- This link bends the tip of a robotic thumb as the thumb opens and folds. It is needed three times a year.
- It turns on two 2.5 mm pins, 22.5 mm apart.
- Sideways it has a gap of 3.6 mm. Within about 6 mm of the lower pin a moving lever narrows that gap to 2.6 mm, from one side.
- With the thumb open, a round hub of 2.5 mm radius comes close. Its centre is 3.8 mm from the line between the pins, at 4.5 mm from the lower one.
- Load: a push of about 15 N when the thumb presses at stall.
- Play at the pins should be small.

A straight link 3.4 mm wide would reach 1.7 mm towards the hub and leave 2.1 mm, where the hub needs 2.5 mm. So the link bows away from it, about 2.5 mm off the line between the pins, then crosses back towards the upper pin.

The bow puts it in bending: 15 N x 2.5 mm, with the direct push, gives about 11 MPa at the narrow part. PLA printed flat and solid carries that easily, and the bent outline costs nothing extra to print.

Most of the link is 3 mm thick, with 0.3 mm free on each side. Round the lower pin it is 2 mm, to let the lever pass with the same clearance. The step between the two is a slope and not a sharp corner. It is cut from one face only, so the other lies flat on the bed.

Both eyes are 5 mm across and reamed to 2.53 mm.

The part in build123d (millimetres):

```python
"""Thumb coupler."""

import math
from build123d import *

SIDE_PLAY = 0.3  # beside every link
HEEL_PIN_D = 2.5
RUN_PLAY = 0.03  # of a reamed hole on its pin: it grows about three times at the thumb's tip
HEEL_FREE_D = HEEL_PIN_D + RUN_PLAY
EDGE_BREAK = 0.3
FINGER_W, CHEEK_T = 10.8, 2
FORK_W = FINGER_W - 2 * CHEEK_T
TONGUE_W = FORK_W - 2 * SIDE_PLAY
HEEL_R = 2.5
THUMB_JOINT = Vector(3, 23)
THUMB_HEEL = Vector(-5.8, 1.4)
THUMB_LEVER_T = 3
THUMB_LEVER_X = FINGER_W / 2 - THUMB_LEVER_T
THUMB_ANCHOR = Vector(4.9, 3.3)  # the lower pin, from the centre of the hub
THUMB_COUPLER_T = 3
THUMB_COUPLER_X = TONGUE_W / 2 - THUMB_COUPLER_T
THUMB_EYE_X, THUMB_STEP_R = THUMB_LEVER_X - SIDE_PLAY, 6.5  # the coupler is thinner where the lever passes it
THUMB_COUPLER_KNOTS = [((0.2, 6.8), 1.7), ((-7, 17), 1.7)]
ON_BASE = (Align.CENTER, Align.CENTER, Align.MIN)


def turned(point, angle):
    return Vector(point).rotate(Axis.Z, angle)


def polar(radius, angle):
    return turned((radius, 0), angle)


def heading(v):
    return math.degrees(math.atan2(v.Y, v.X))


def bar(*knots):
    """Outline of a link through its knots (point, radius), with straight flanks from each to the next."""
    with BuildSketch(mode=Mode.PRIVATE) as outline:
        for point, radius in knots:
            with Locations(Vector(point)):
                Circle(radius)
        for (a, ra), (b, rb) in zip(knots, knots[1:]):
            a, b = Vector(a), Vector(b)
            spread = math.degrees(math.acos((ra - rb) / (b - a).length))
            left, right = (polar(1, heading(b - a) + side * spread) for side in (1, -1))
            Polygon(a + right * ra, b + right * rb, b + left * rb, a + left * ra, align=None)
    return outline.sketch


def flanks(link):
    """The edges of a link's two outer side faces."""
    faces = link.faces().filter_by(Axis.X).group_by(Axis.X)
    return [edge for face in (*faces[0], *faces[-1]) for edge in face.edges()]


THUMB_COUPLER_SPAN = THUMB_JOINT + THUMB_HEEL - THUMB_ANCHOR

with BuildPart() as link:
    with BuildSketch(Plane.YZ.offset(THUMB_COUPLER_X)):
        add(bar(((0, 0), HEEL_R), *THUMB_COUPLER_KNOTS, (THUMB_COUPLER_SPAN, HEEL_R)))
    extrude(amount=THUMB_COUPLER_T)
    chamfer(flanks(link), EDGE_BREAK)
    with Locations(Plane.YZ.offset(THUMB_EYE_X)):
        Cone(THUMB_STEP_R, THUMB_STEP_R + 2 * THUMB_COUPLER_T, THUMB_COUPLER_T, align=ON_BASE, mode=Mode.SUBTRACT)
    with Locations(Plane.YZ):
        with Locations((0, 0), THUMB_COUPLER_SPAN):
            Hole(HEEL_FREE_D / 2)

result = link.part
```
